Wanted: the car-side half of a split mecanum wheel hub, the half that takes the drive. Take z from the split toward the car.

The drive arrives on a hexagon, 6.7 mm over its flats, 10 long and narrowing to 6.53 at its end, which stands at z 1.6. A 2.5 mm screw with a 4.75 mm head at z 0 pulls the wheel against that end. Peak torque is 0.08 N m.

Ten rollers lie 28.5 mm from the axle, at 45°, leaning like a right-hand thread. Each core ends 11.55 mm along its axis from the middle. Its 2 mm steel pin is pushed in from this side and must stay put; its last 3.5 mm is knurled to 2.09 and ends at 15.8. Each roller can carry 6 N.

The outboard half has a 40 mm bore, a 3 mm dowel 1.6 long at radius 16.5, and pilots for three 2.5 mm screws at radius 15.5. We build 8,000 a year.

Torque enters at the centre and leaves at the rim, so the half is a drum with a floor at the split. It is moulded in ABS and draws straight along the axle.

The floor is 1.6 mm thick and fills the space between the hexagon's end and the screw head, so the screw clamps it directly. Above it a boss forms a socket 9.5 mm deep, drafted like the hexagon, with 0.1 mm of play. Six ribs tie boss, floor and drum together.

The ten lugs are 3.6 mm thick, with faces 11.9 mm along the roller axis, which leaves the core 0.35 mm on this side. Their 2 mm holes go right through, so pins enter from the back and the knurl bites over about 2.8 mm of the lug. The holes are drilled in an indexing jig.

A ring, 39.84 mm across and 1.5 high, centres the outboard half. A 3.1 mm hole takes its dowel, so that both rows of pin holes line up.

CAD program (build123d, mm):

```python
"""Right inner hub."""

from functools import cache
from math import cos, radians, sin, tan
from build123d import *

DRAFT = 0.5
LEAN = tan(radians(DRAFT))
ON_BASE = (Align.CENTER, Align.CENTER, Align.MIN)
WIDTH = 170
WHEEL_R = 34
M3_CLEAR = 3.2
FLANGE_Y = 47.5
CASE_HALF_W = 9.5
SHAFT_TIP = 18.4
COUPLER_ROUND_L = 10
COUPLER_L = 20
COUPLER_AF = 6.7
COUPLER_SOCKET = 7
HEX_PLAY = 0.1
WHEEL_SCREW_D = 2.5
ROLLERS, ROLLER_ANGLE = 10, 45
PITCH = 360 / ROLLERS
HUB_HALF_W, HUB_WALL = 14, 1.6
WHEEL_Y = WIDTH / 2 - HUB_HALF_W
ROLLER_D = 11
ROLLER_X = WHEEL_R - ROLLER_D / 2
ROLLER_PIN_TIP = 14.2
ROLLER_PIN_HOLE = 2
ROLLER_LEAD_IN = 0.4
LUG_FACE, LUG_BACK, LUG_R, LUG_X = 11.9, 15.5, 3.6, 27.5
BLIND_PIN_DEPTH, THROUGH_PIN_DEPTH = ROLLER_PIN_TIP - LUG_FACE, LUG_BACK - LUG_FACE + 0.2
LAND_Y, SCOOP_X, SCOOP_FLAT = 2.2, 20.3, 0.3
PANEL, PANEL_DEPTH = [(25.4, 2.4), (25.4, 6.5), (21.4, 6.5), (22.4, -1.2)], 0.4
DRUM_R, SPIGOT_H = 21.6, 1.5
BORE_R = DRUM_R - HUB_WALL
HUB_SCREWS = 3
HUB_SCREW_R = 16.5
DOWEL_ANGLE, DOWEL_D, DOWEL_PLAY, SPIGOT_PLAY = 160, 3, 0.1, 0.16  # the halves' pin holes line up within 0.25, and the lead-ins catch 0.9


def post(d, z0, z1, draft=DRAFT):
    """A round boss or core pin that is d across at z0 and narrows toward z1."""
    plane = Plane((0, 0, z0), z_dir=(0, 0, 1 if z1 > z0 else -1))
    return Solid.make_cone(d / 2, d / 2 - abs(z1 - z0) * tan(radians(draft)), abs(z1 - z0), plane)


def polar(r, angle):
    return r * cos(radians(angle)), r * sin(radians(angle))


ROLLER_AXIS = Vector(0, *polar(1, ROLLER_ANGLE))
ACROSS_ROLLER = Vector(0, *polar(1, ROLLER_ANGLE + 90))


def roller_plane(along, hand=1):
    """Square to the first roller's axis, so far along it. Hand 1 leans like a right-hand thread."""
    way = Vector(0, hand * ROLLER_AXIS.Y, ROLLER_AXIS.Z)
    return Plane(Vector(ROLLER_X, 0, 0) + way * along, x_dir=(1, 0, 0), z_dir=way)


def lug_corner(along):
    return Vector(LUG_X, 0, 0) + ROLLER_AXIS * along - ACROSS_ROLLER * LUG_R


def scoop_planes(along):
    """The V behind a lug: the lug's back or face, and the wall that rises from it to the next land."""
    corner = lug_corner(LUG_BACK)
    apex = Vector(SCOOP_X, (LUG_BACK - HUB_HALF_W * ROLLER_AXIS.Z) / ROLLER_AXIS.Y, HUB_HALF_W)
    land = Vector(LUG_X, LAND_Y, HUB_HALF_W + 0.2).rotate(Axis.Z, PITCH)
    return roller_plane(along), Plane(lug_corner(along), z_dir=(land - corner).cross(apex - corner))


@cache
def hub_crown():
    """The ten lugs of a right-hand hub half, with the lands and scoops between them."""
    corners = [Vector(LUG_X, y).rotate(Axis.Z, k * PITCH) for k in range(ROLLERS) for y in (LAND_Y, lug_corner(LUG_BACK).Y)]
    with BuildSketch() as star:
        Polygon(*corners, align=None)
    with BuildPart() as lug:
        extrude(star.sketch, HUB_HALF_W - HUB_WALL / 2)
        for plane in scoop_planes(LUG_FACE):
            split(bisect_by=plane)
        with BuildSketch(roller_plane(LUG_FACE)):
            with Locations((LUG_X - ROLLER_X, 0)):
                Circle(LUG_R)
                Rectangle(2 * LUG_R, 3 * LUG_R, align=(Align.MIN, Align.CENTER), mode=Mode.INTERSECT)
        extrude(amount=LUG_BACK - LUG_FACE)
    with BuildPart() as scoop:
        with Locations((WHEEL_R - 10, 14, HUB_HALF_W)):
            Box(20, 20, HUB_HALF_W)
        back, wall = scoop_planes(LUG_BACK)
        between = (back.z_dir + wall.z_dir).normalized()
        for plane in (back, wall, Plane(wall.origin + between * SCOOP_FLAT, z_dir=between)):
            split(bisect_by=plane)
    with BuildPart() as crown:
        extrude(Plane.XY.offset(HUB_HALF_W) * star.sketch, -HUB_WALL)
        add(post(2 * DRUM_R, HUB_HALF_W - HUB_WALL, 0, 1))
        with PolarLocations(0, ROLLERS):
            add(lug.part)
            add(scoop.part, mode=Mode.SUBTRACT)
        with BuildSketch(Plane.XY.offset(HUB_HALF_W)):
            with PolarLocations(0, ROLLERS):
                Polygon(*PANEL, align=None)
        extrude(amount=-PANEL_DEPTH, mode=Mode.SUBTRACT)
    return crown.part


def pin_seat(inner, hand=1):
    """Where the drill enters the first lug, and how deep it goes: through an inner lug from its back, into an outer one from its face."""
    return (-roller_plane(LUG_BACK, hand), THROUGH_PIN_DEPTH) if inner else (roller_plane(LUG_FACE, hand), BLIND_PIN_DEPTH)


def drilled(blank, inner):
    """A right-hand hub half with the countersunk seats of its roller pins."""
    r, (mouth, depth) = ROLLER_PIN_HOLE / 2, pin_seat(inner)
    with BuildPart() as hole:
        with BuildSketch(Plane.XZ):
            Polygon((0, 0), (r + ROLLER_LEAD_IN, 0), (r, ROLLER_LEAD_IN), (r, depth), (0, depth + r / tan(radians(59))), align=None)
        revolve(axis=Axis.Z)
    with BuildPart() as hub:
        add(blank)
        with PolarLocations(0, ROLLERS):
            add(mouth * hole.part, mode=Mode.SUBTRACT)
    return hub.part


@cache
def inner_hub_blank():
    socket_z = WHEEL_Y - (FLANGE_Y - CASE_HALF_W + SHAFT_TIP - COUPLER_SOCKET + COUPLER_L)
    socket_top = socket_z + COUPLER_L - COUPLER_ROUND_L - 0.5
    with BuildPart() as hub:
        add(hub_crown())
        add(post(2 * BORE_R + 0.2, HUB_HALF_W, HUB_WALL, 1), mode=Mode.SUBTRACT)
        add(post(COUPLER_AF + 4.4, HUB_WALL, socket_top, 1))
        with BuildSketch(Plane.XY.offset(HUB_WALL)):
            with PolarLocations((BORE_R + 5) / 2, HUB_SCREWS * 2, start_angle=30):
                Rectangle(BORE_R - 4, 1.3)
        extrude(amount=6, taper=1)
        with BuildSketch(Plane.XY.offset(socket_z)):
            RegularPolygon((COUPLER_AF + HEX_PLAY) / 2 - LEAN * (COUPLER_L - COUPLER_ROUND_L), 6, major_radius=False)
        extrude(amount=socket_top - socket_z, taper=-DRAFT, mode=Mode.SUBTRACT)
        chamfer(hub.faces().filter_by(Plane.XY).filter_by_position(Axis.Z, socket_top - 0.01, socket_top + 0.01)[0].inner_wires()[0].edges(), 0.3)
        with BuildSketch():
            Circle(BORE_R - SPIGOT_PLAY / 2)
            Circle(BORE_R - 1.3, mode=Mode.SUBTRACT)
        extrude(amount=-SPIGOT_H)
        chamfer(hub.edges().group_by(Axis.Z)[0].sort_by(SortBy.RADIUS)[-1], 0.4)
        Cylinder(M3_CLEAR / 2, 2 * socket_z, mode=Mode.SUBTRACT)
        with PolarLocations(HUB_SCREW_R - 1, HUB_SCREWS):
            Cylinder(WHEEL_SCREW_D / 2 + 0.15, 2 * HUB_WALL, mode=Mode.SUBTRACT)
        with Locations(polar(HUB_SCREW_R, -DOWEL_ANGLE)):
            Cylinder((DOWEL_D + DOWEL_PLAY) / 2, HUB_WALL, align=ON_BASE, mode=Mode.SUBTRACT)
    return hub.part


@cache
def make_inner_hub_right():
    return drilled(inner_hub_blank(), inner=True)


result = make_inner_hub_right()
```
